- Seals the front of a two-finger gripper against chips, dust and coolant while the fingers move.
- Datum: centre of the housing's rear face; x along finger travel, y forward, z up (mm).
- Housing: 112.2 wide over its side covers, 72 high, 5.5 chamfers, front at y 81. Grooves 88 × 5 × 1.5 lie across its top and bottom at y 63.5.
- A robot plate covers the top from the rear edge to y 44.5.
- Fingers: 13 wide, 19 high, centred on z 0. Inner faces are at x ±12.5 closed and ±27.5 open.
- Slides behind the fingers reach y 87.5, and their blends into the fingers y 93.
- The fingers must be bare from y 110 for jaw tips.
- Whole envelope: 135 wide, 95 high.
- Comes off and on by hand. 400 a year.

Each finger moves 15 mm, so the gap between them grows by 30 mm while each outer side shrinks by 15. Six folds in the middle and three on each outside share this at 5 mm a fold. They are about 9 mm deep and fan out from the top and bottom faces round the front, so that the rubber bends instead of stretching.

Nitrile rubber stands oil and coolant. The collar's wall is 1.5 mm. It starts at y 46, clear of the plate, and its lip is moulded undersize to grip the housing. Beads inside, under a stiff outer rib, drop into the two grooves. Cuffs 0.35 mm a side under the fingers' size end at y 106.5.

It is transfer moulded round a loose core. Two mould halves part above and below, and a front block draws off along the fingers, out of the curved inner folds. The boot is then stretched off the core by its mouth.

The model, in CadQuery:

```python
"""Boot. Origin at the centre of the housing's rear face; the fingers point to -Y, so y 46 above is -46 here."""

import math
import cadquery as cq

EDGE = 0.4  # the fingers' broken edges, and how much smaller the beads are than their grooves
HEAD_W, HEAD_H, HEAD_CHAMFER = 111, 72, 5.5
BEAD_Y, BEAD_L, BEAD_W, BEAD_H = -63.5, 88, 5, 1.5  # groove for the boot's bead
SHEET = 0.6
FINGER_X = 12.5
FINGER_W = 13
FINGER_H = 19
BOOT_WALL, BOOT_REAR_Y, BOOT_FRONT_Y, BOOT_CHAMFER, BOOT_R, BOOT_LIP = 1.5, -46, -95, 5, 8, 3
BOOT_W, BOOT_H = 117, HEAD_H + 2 * BOOT_WALL
LIP_STRETCH_X, LIP_STRETCH_Z, CUFF_STRETCH = 0.4, 0.7, 0.35  # moulded this much a side under what they grip
RIB_L, RIB_R, RIB_H, RIB_BLEND = 93, 3.5, 2.5, 1.5
CUFF_WALL, CUFF_Y, CUFF_RIM, CUFF_RIM_L, CUFF_R, CUFF_BLEND = 1.2, -106.5, 0.6, 2.2, 1.6, 2
SEAM_W, SEAM_H = 0.5, 0.2  # round the boot's middle
FAN_Y, FOLD_ROOT, CREST_R, VALLEY_R = -69, 6, 2, 0.7  # the folds' wall is 0.8 to 0.9 between the cuffs and about 1.2 elsewhere
INNER_FOLDS = [
    (21.5, 23, 24, 25, 26, 27, 28.5),
    (2.5, 7.5, 10.5, 14, 17, 20, 24),
    (0.4, 3.2, 6.4, 9.6, 13, 16.5, 20.5),
    *[(0.4, 1.8, 3.6, 5.4, 7.2, 9, 10.4)] * 2,
]
OUTER_FOLDS = [
    (31, 32.5, 34, 35.5, 37, 38.5, 40.5),
    (27, 32.5, 37.5, 43.5, 49, 54.5, 57.7),
    *[(foot, 32, 38.5, 45.5, 52, 59, 58) for foot in (26, 27.8, 27.8)],
]
FOLD_HEIGHTS = [(-0.2, -0.8, -3.5, -4), (5.2, 0.5, 3.3, -0.9), *[(9.5, 0.5, 8.3, -0.7)] * 3]
FOLD_STEPS = (6, 6, 6, 3)  # sections from each row of the tables above to the next, about 3 mm apart


def octagon(w, h, c):
    corner = [(w / 2, h / 2 - c), (w / 2 - c, h / 2)]
    upper = corner + [(-x, z) for x, z in corner[::-1]]
    return upper + [(-x, -z) for x, z in upper]


def fold_plane(place, side):
    """The plane of a section through the folds: its y stands square on the boot's upper or lower face, front edge or front."""
    edge_y, edge_z, cuff_z = BOOT_FRONT_Y + BOOT_R, BOOT_H / 2 - BOOT_R, FINGER_H / 2 + CUFF_WALL
    turn = math.radians(90 * min(max(place - 1, 0), 1))
    y = FAN_Y + (edge_y - FAN_Y) * min(place, 1)
    z = edge_z + (cuff_z - edge_z) * min(max(place - 2, 0), 1) - cuff_z * max(place - 3, 0)
    out = cq.Vector(0, -math.sin(turn), side * math.cos(turn))
    return cq.Plane(origin=cq.Vector(0, y, side * z) + out * BOOT_R, xDir=(1, 0, 0), normal=cq.Vector(1, 0, 0).cross(out))


def fold_row(rows, place):
    """The folds' x between two rows, on a curve without kinks."""
    k = min(int(place), len(rows) - 2)
    t, row = place - k, []
    for line in zip(*rows):
        steps = [line[1] - line[0], *(b - a for a, b in zip(line, line[1:])), 0]
        p, q = (2 * a * b / (a + b) if a * b > 0 else 0 for a, b in (steps[k:k + 2], steps[k + 1:k + 3]))
        row.append((1 + 2 * t) * (1 - t) ** 2 * line[k] + t * (1 - t) ** 2 * p + t * t * (3 - 2 * t) * line[k + 1] + t * t * (t - 1) * q)
    return row


def fold_section(row, crest, valley, inside, grow=0):
    """Three round crests and two round valleys, joined by straight flanks, between two feet. Inside, crests and valleys change radii."""
    half_pitch = min(b - a for a, b in zip(row[1:5], row[2:6]))
    radii = half_pitch * math.sin(math.atan2(crest - valley, half_pitch))  # low folds have less room for them
    big, small = min(CREST_R, 0.77 * radii), min(VALLEY_R, 0.25 * radii)
    crest_r, valley_r, grow_feet = (small, big, small - big) if inside else (big, small, grow)
    rolls = [
        (cq.Vector(x, crest - crest_r), crest_r + grow) if k % 2 else (cq.Vector(x, valley + valley_r), grow - valley_r)
        for k, x in enumerate(row)
    ]
    rolls[0], rolls[-1] = ((cq.Vector(x, -FOLD_ROOT), grow_feet) for x in (row[0], row[-1]))
    flanks = []
    for (a, ra), (b, rb) in zip(rolls, rolls[1:]):
        heading = math.atan2((b - a).y, (b - a).x) + math.asin((rb - ra) / (b - a).Length)
        left = cq.Vector(-math.sin(heading), math.cos(heading))
        flanks.append((a + left * ra, b + left * rb))
    edges = [cq.Edge.makeLine(*flanks[0])]
    for (a, b), (c, d), (centre, r) in zip(flanks, flanks[1:], rolls[1:]):
        into, out = (b - a).normalized(), (d - c).normalized()
        reach = 4 / 3 * abs(r) * math.tan(math.acos(into.dot(out)) / 4)
        edges += [cq.Edge.makeBezier([b, b + into * reach, c - out * reach, c]), cq.Edge.makeLine(c, d)]
    return cq.Wire.assembleEdges([*edges, cq.Edge.makeLine(flanks[-1][1], flanks[0][0])])


def folds(inside):
    """The two fans of folds beside a finger, each from its point on top, round the front, to its point underneath."""
    places = [k + n / steps for k, steps in enumerate(FOLD_STEPS) for n in range(steps)]
    stations = [(place, 1) for place in places] + [(len(FOLD_STEPS), 1)] + [(place, -1) for place in places[::-1]]
    heights = [row[2:] if inside else row[:2] for row in FOLD_HEIGHTS]
    fans = []
    for rows in (INNER_FOLDS, OUTER_FOLDS):
        sections = [
            fold_section(fold_row(rows, place), *fold_row(heights, place), inside).moved(cq.Location(fold_plane(place, side)))
            for place, side in stations
        ]
        fans.append(cq.Solid.makeLoft(sections))
    return cq.Workplane().newObject(fans)


def boot_box(wall, rear):
    """The collar and the front between the folds, less a wall."""
    side = (
        cq.Workplane()
        .box(2 * BOOT_W, -BOOT_FRONT_Y, BOOT_H - 2 * wall)
        .edges("|X")
        .fillet(BOOT_R - wall)
        .translate((0, BOOT_FRONT_Y / 2 + wall, 0))
    )
    return (
        cq.Workplane("XZ", origin=(0, rear, 0))
        .polyline(octagon(BOOT_W - 2 * wall, BOOT_H - 2 * wall, BOOT_CHAMFER - wall * (2 - math.sqrt(2))))
        .close()
        .extrude(rear - BOOT_FRONT_Y - wall)
        .intersect(side)
    )


def cuff_section(grow):
    return (
        cq.Sketch()
        .rect(FINGER_W + 2 * grow, FINGER_H + 2 * grow)
        .vertices()
        .fillet(CUFF_R + grow - CUFF_WALL)
    )


def boot_skin():
    """The right half of the boot's outside."""
    skin = boot_box(0, BOOT_REAR_Y)

    end, bend = RIB_L / 2, RIB_R * math.sqrt(0.5)
    bar = (
        cq.Workplane("XZ")
        .moveTo(-end, 0)
        .threePointArc((-end + RIB_R - bend, bend), (-end + RIB_R, RIB_R))
        .lineTo(end - RIB_R, RIB_R)
        .threePointArc((end - RIB_R + bend, bend), (end, 0))
        .close()
        .revolve(360, (0, 0), (1, 0))
    )
    for side, outermost in ((1, ">Z"), (-1, "<Z")):
        rib = bar.rotate((0, 0, 0), (1, 0, 0), 90 - side * 90)
        skin = skin.union(rib.translate((0, BEAD_Y, side * (BOOT_H / 2 + RIB_H - RIB_R))))
        face = skin.faces("|Z").faces(outermost).val()
        skin = skin.newObject(face.innerWires()[0].Edges()).fillet(RIB_BLEND)

    finger_x = FINGER_X + FINGER_W / 2
    cuff = (
        cq.Workplane("XZ", origin=(finger_x, BOOT_FRONT_Y, 0))
        .placeSketch(cuff_section(CUFF_WALL))
        .extrude(BOOT_FRONT_Y - CUFF_Y - CUFF_RIM_L)
    )
    rim = (
        cq.Workplane("XZ", origin=(finger_x, CUFF_Y + CUFF_RIM_L, 0))
        .placeSketch(
            cuff_section(CUFF_WALL),
            cuff_section(CUFF_WALL + CUFF_RIM).moved(cq.Location(cq.Vector(0, 0, CUFF_RIM_L))),
        )
        .loft()
    )
    skin = skin.union(cuff)
    front = skin.faces("|Y").filter(lambda f: len(f.innerWires()) > 0).val()
    skin = skin.newObject(front.innerWires()[0].Edges()).fillet(CUFF_BLEND).union(rim)

    side_seam = (
        cq.Workplane()
        .box(BOOT_WALL, BOOT_REAR_Y - BOOT_FRONT_Y, SEAM_W, centered=(False, False, True))
        .translate((BOOT_W / 2 + SEAM_H - BOOT_WALL, BOOT_FRONT_Y, 0))
    )
    skin = (
        skin.union(side_seam)
        .copyWorkplane(cq.Workplane("YZ"))
        .split(keepTop=True)
        .union(folds(False))
    )

    # the seam runs over the outer folds, and over the crests of the inner ones
    middle, (crest, valley) = fold_plane(len(FOLD_STEPS), 1), FOLD_HEIGHTS[-1][:2]
    outer_seam = (
        cq.Workplane(middle)
        .newObject([fold_section(OUTER_FOLDS[-1], crest, valley, False, SEAM_H).moved(cq.Location(middle))])
        .toPending()
        .extrude(SEAM_W / 2, both=True)
    )
    inner_seam = (
        cq.Workplane(middle)
        .pushPoints([(x, crest + SEAM_H - VALLEY_R) for x in INNER_FOLDS[-1][1::2]])
        .ellipse(VALLEY_R + 2 * SEAM_H, VALLEY_R)
        .extrude(SEAM_W / 2, both=True)
    )
    return skin.union(outer_seam).union(inner_seam)


def boot_room(prints=1):
    """The right half of what the boot encloses, run out past its mouth and its cuff."""
    mouth = (  # the lip hugs the head and its side covers
        cq.Workplane("XZ", origin=(0, BOOT_REAR_Y + prints, 0))
        .polyline(octagon(HEAD_W + 2 * (SHEET - LIP_STRETCH_X), HEAD_H - 2 * LIP_STRETCH_Z, HEAD_CHAMFER))
        .close()
        .extrude(prints + BOOT_LIP)
    )
    finger = (
        cq.Workplane("XZ", origin=(FINGER_X + FINGER_W / 2, CUFF_Y - prints, 0))
        .rect(FINGER_W - 2 * CUFF_STRETCH, FINGER_H - 2 * CUFF_STRETCH)
        .extrude(CUFF_Y - prints - BOOT_FRONT_Y - 2 * BOOT_WALL)
        .edges("|Y")
        .fillet(EDGE)
    )
    room = boot_box(BOOT_WALL, BOOT_REAR_Y - BOOT_LIP).union(mouth).union(finger)
    for side in (1, -1):  # a bead under each rib sits in the head's groove
        bead = (
            cq.Workplane("XY", origin=(0, BEAD_Y, side * HEAD_H / 2))
            .slot2D(BEAD_L - EDGE, BEAD_W - EDGE)
            .extrude(-side * (BEAD_H - EDGE))
        )
        room = room.cut(bead)
    return room.copyWorkplane(cq.Workplane("YZ")).split(keepTop=True).union(folds(True))


result = boot_skin().cut(boot_room()).mirror("YZ", union=True)
```
